On a V-twin crankpin, something must take the side thrust between the big end and the flywheel on each side. The pin is 42.4 mm in diameter. Measured from the middle of the pin, the flywheel's turned face, 68 mm across, lies at 24.0 mm, and the hardened side of the connecting rod at 22.3 mm when centred. The rod's bore is 52.4 mm, and the same part must also keep a roller cage, 43.6 mm inside and 52.2 mm outside, from leaving that bore. Total side play of the rod should come out between 0.15 and 0.6 mm. Oil reaches the faces as it leaves the rollers. We use two on each crank, so 80,000 a year.

The gap is 1.7 mm on each side, which suits a flat washer. It is blanked from spring steel strip, hardened and ground on both faces, so that rod and cage rub on a hard, flat surface and not on the flywheel.

At 1.52 mm thick, two washers leave the rod 2 × (1.70 − 1.52) = 0.36 mm of side play in all, near the middle of the range.

The outside is 64 mm. This stays within the flywheel's 68 mm face and covers a ring more than 5 mm wide outside the rod's bore. The 42.9 mm hole has 0.5 mm of play on the pin, so the washer can float and turn. It is still smaller than the cage's bore, and the whole end of the cage has a face to run against.

CAD program (CadQuery, mm):

```python
"""Rod washer."""

import cadquery as cq

PIN_D = 42.4
WASHER_T, ROD_WASHER_D, WASHER_PLAY = 1.52, 64, 0.5
outer = ROD_WASHER_D
shaft = PIN_D

washer = (
    cq.Workplane("XY")
    .circle(outer / 2)
    .circle((shaft + WASHER_PLAY) / 2)
    .extrude(WASHER_T)
)

result = washer
```
